- Four of these hold a servo off the plate of a small robot claw: 40,000 a year.
- Datum: the plate's servo side. The plate is 2.5 mm thick.
- The servo's shaft points through the plate. Its horn's face lies 14.7 mm beyond the lug face that rests on the spacers.
- A crank on the horn runs along the plate's far side. It must clear the plate, although the stack may vary by 0.4 mm.
- M3 screws, 8 mm long, come from both ends: through the plate, and through 2.9 mm of lug and eyelet.
- The lug's eye is 4.4 mm across. The servo's case passes 4.4 mm from the eye's centre.
- Servo torque: 1.08 N m, over spacers 49.5 mm apart.

Length is what matters here. From 14.7 mm I take the 2.5 mm plate and a 0.5 mm running gap for the crank, which leaves 11.7 mm. The gap stays open when the stack is 0.4 mm out.

Bar turned in 6061-T6 suits a short round piece with two square ends. It is drilled and tapped M3 right through before parting off, so there is no blind hole and no wrong end. The screws enter 5.5 mm and 5.1 mm, and their tips stay 1.1 mm apart.

The diameter is 6 mm. It bears on the lug around the 4.4 mm eye and passes the servo's case with 1.4 mm to spare. The servo's torque puts about 11 N sideways on each spacer, only some 6 MPa in bending. Both ends have a 0.3 mm chamfer.

The model, in CadQuery:

```python
"""Servo spacer."""

import cadquery as cq

LUG_T = 2.5
SPLINE_TOP = 16
HORN_WEB = 1.2  # between the face and the shaft's end
HORN_FACE = SPLINE_TOP + HORN_WEB
CLAW_T = 2.5
CRANK_GAP = 0.5  # from the plate to the drive crank, which servo, horn and spacers place within 0.4
SPACER_D = 6
SPACER_L = HORN_FACE - LUG_T - CLAW_T - CRANK_GAP  # tapped right through
SPACER_EDGE = 0.3
M3 = 3

result = (
    cq.Workplane("XY")
    .circle(SPACER_D / 2)
    .extrude(SPACER_L)
    .edges("%CIRCLE")
    .chamfer(SPACER_EDGE)
    .faces(">Z")
    .workplane()
    .hole(M3)
)
```
